- Lid of a glass bioreactor; carries all that enters it. Positions are x/y in mm from the axis.
- Glass rim: flat, 158 to 200 mm across, 1 mm below; 170×5 O-ring.
- Four M6 studs at 110 mm radius, on both axes; 8 mm collars stop the lid.
- Stirrer housing: 29.95 mm spigot, 30×2 O-ring, four M4 screws at 26.5 mm radius, at 45°.
- Nine 8 mm nipples from below, 8×1.5 O-rings: −44/−38, 38/42, −44/−15, −44/41, 1/−46, 42/−3, 40/20, 61/12, −25/−50.
- Two 12 mm PG13.5 electrodes, sealing 11.5 mm down: −18/49, 14/48.
- Condenser M12 29/−52, foam gland M12×1 54/−28, filler M20×1.5 −60/10, relief valve M8×1 32/63.
- M4 screws: baffles 64.5/−11, 11/64.5, −11/−64.5; handles ±(46/99.7), ±(99.7/46).
- 4 mm plug: −30/105.
- 0.5 bar; steam, 121 °C. Lift limit 12 kg, fittings 5 kg.
- 150 yearly.

The electrodes set the thickness. Their seal seat lies 11.5 mm down, and 14 mm leaves a 2.5 mm floor under it. More would cost weight: a disc of 236 mm weighs 0.35 kg per millimetre, 4.9 kg before drilling, and the fittings add 5 kg of the 12 kg allowed.

The plate is 316L, because culture and steam touch it. It is turned, drilled in a jig, milled from both sides and electropolished.

- **Rim seal:** the groove is 3 mm deep. With the 1 mm gap, the 5 mm cord is squeezed by 20%. The groove's inner diameter is 173 mm, so the 170 mm ring is stretched and stays in when the lid is lifted.
- **Port seals:** except at the electrodes, each O-ring has a counterbore 0.8 of its cord deep, so the fittings tighten metal to metal.
- **Screw holes:** those for housing and baffles lie inside the seal and are blind, so they cannot leak. Those for studs, handles and plug lie outside it and go right through.

The model, in CadQuery:

```python
"""Headplate."""

import cadquery as cq

PITCH = {3: 0.5, 4: 0.7, 5: 0.8, 6: 1, 8: 1.25}  # ISO metric coarse
SQUEEZE = 0.8  # fitted height of an O-ring over its cord
PLATE_D, BOLT_R = 236, 110
STUD_HOLE = 6.6
PLATE_T, PLATE_GAP = 14, 1
LID_RING, LID_GROOVE_BORE, LID_GROOVE_W = (170, 5), 173, 7  # O-rings are bore and cord
LID_GROOVE_R, LID_GROOVE_DEEP = (LID_GROOVE_BORE + LID_GROOVE_W) / 2, LID_RING[1] * SQUEEZE - PLATE_GAP  # the ring is stretched, so that it stays in
HARVEST, WELL, SAMPLE, CONDENSER, FOAM, FILLER = (-44, -38), (-25, -50), (61, 12), (29, -52), (54, -28), (-60, 10)
SPARGER, ADDITIONS, PROBES = (38, 42), [(1, -46), (42, -3), (40, 20)], [(-18, 49), (14, 48)]
LOOP_PORTS = [(-44, -15), (-44, 41)]
RELIEF = (32, 63)
RELIEF_THREAD = (8, 1)
NIPPLES = [HARVEST, SPARGER, *LOOP_PORTS, *ADDITIONS]
PORTS = [*NIPPLES, SAMPLE, WELL]
RETURN_AT, RETURN_D = (-30, 105), 4  # socket for the 4 mm plug of the foam circuit's return
NIPPLE_RING = (8, 1.5)
GLAND_RING = (12, 1.5)
NECK_RING = (20, 2)
HOUSING_RING = (30, 2)
GLAND_THREAD, NECK_THREAD = (12, 1), (20, 1.5)
PG, PG_TAPPED, PG_CORE, PG_DEEP, PG_HOLE = (20.4, 1.41), 9.2, 19, 11.5, 12.4  # PG13.5 port for a 12 mm electrode
M4_DEEP = 7.5
NIPPLE_HOLE = 8.2
HANDLE_SPAN = 76
HANDLE_OUT = 103
FOOT_HOLE = 12.2
FLANGE_BOLT_R = 26.5
BAFFLE_R = 73
BAFFLE_W = 17
TAB_HOLE = 11

HANGER_R = BAFFLE_R - BAFFLE_W / 2
HANGER_SCREWS = [(-TAB_HOLE, -HANGER_R), (HANGER_R, -TAB_HOLE), (TAB_HOLE, HANGER_R)]  # the baffles hung here are joined by hoops and stand in two upright planes, so that they cannot swing


def seat(o_ring):
    """Diameter and depth of the counterbore for a face seal."""
    return o_ring[0] + 2.6 * o_ring[1], o_ring[1] * SQUEEZE


def m4(depth):
    """Diameters and depths of a blind M4 thread, drilled two pitches deeper."""
    return (4, depth), (4 - PITCH[4], depth + 2 * PITCH[4])


plate = (
    cq.Workplane("XY")
    .circle(PLATE_D / 2)
    .extrude(PLATE_T)
    .edges()
    .chamfer(1)
)

# Underside: lid groove, nipple seals and hanger screws
plate = (
    plate.copyWorkplane(cq.Workplane("XY"))
    .circle(LID_GROOVE_R + LID_GROOVE_W / 2)
    .circle(LID_GROOVE_R - LID_GROOVE_W / 2)
    .cutBlind(LID_GROOVE_DEEP)
)
seat_d, seat_deep = seat(NIPPLE_RING)
plate = plate.pushPoints(PORTS).circle(seat_d / 2).cutBlind(seat_deep)
for d, depth in m4(M4_DEEP + 0.5):
    plate = plate.pushPoints(HANGER_SCREWS).circle(d / 2).cutBlind(depth)

# Top: housing, flange bolts, studs and ports
plate = (
    plate.copyWorkplane(cq.Workplane("XY", origin=(0, 0, PLATE_T)))
    .pushPoints([(0, 0)])
    .cboreHole(HOUSING_RING[0], *seat(HOUSING_RING))
)
for d, depth in m4(M4_DEEP):
    plate = plate.polarArray(FLANGE_BOLT_R, 45, 360, 4).hole(d, depth)
plate = (
    plate.polarArray(BOLT_R, -90, 360, 4)
    .hole(STUD_HOLE)
    .pushPoints([RETURN_AT])
    .hole(RETURN_D)
    .pushPoints(PORTS)
    .hole(NIPPLE_HOLE)
)
for place, d, o_ring in (
    (CONDENSER, FOOT_HOLE, GLAND_RING),
    (FOAM, GLAND_THREAD[0], GLAND_RING),
    (FILLER, NECK_THREAD[0], NECK_RING),
    (RELIEF, RELIEF_THREAD[0], NIPPLE_RING),
):
    plate = plate.pushPoints([place]).cboreHole(d, *seat(o_ring))
for d, depth in (PG[0], PG_TAPPED), (PG_CORE, PG_DEEP), (PG_HOLE, PLATE_T):
    plate = plate.pushPoints(PROBES).hole(d, depth)

# Handle feet, for ISO 10642 screws from below; the handles lie across the diagonal
handle_plane = cq.Plane(origin=(0, 0, 0), xDir=(1, 1, 0), normal=(0, 0, -1))
plate = (
    plate.copyWorkplane(cq.Workplane(handle_plane))
    .rarray(2 * HANDLE_OUT, HANDLE_SPAN, 2, 2)
    .cskHole(4.5, 2 * 1.15 * 4, 90)
)

result = plate
```
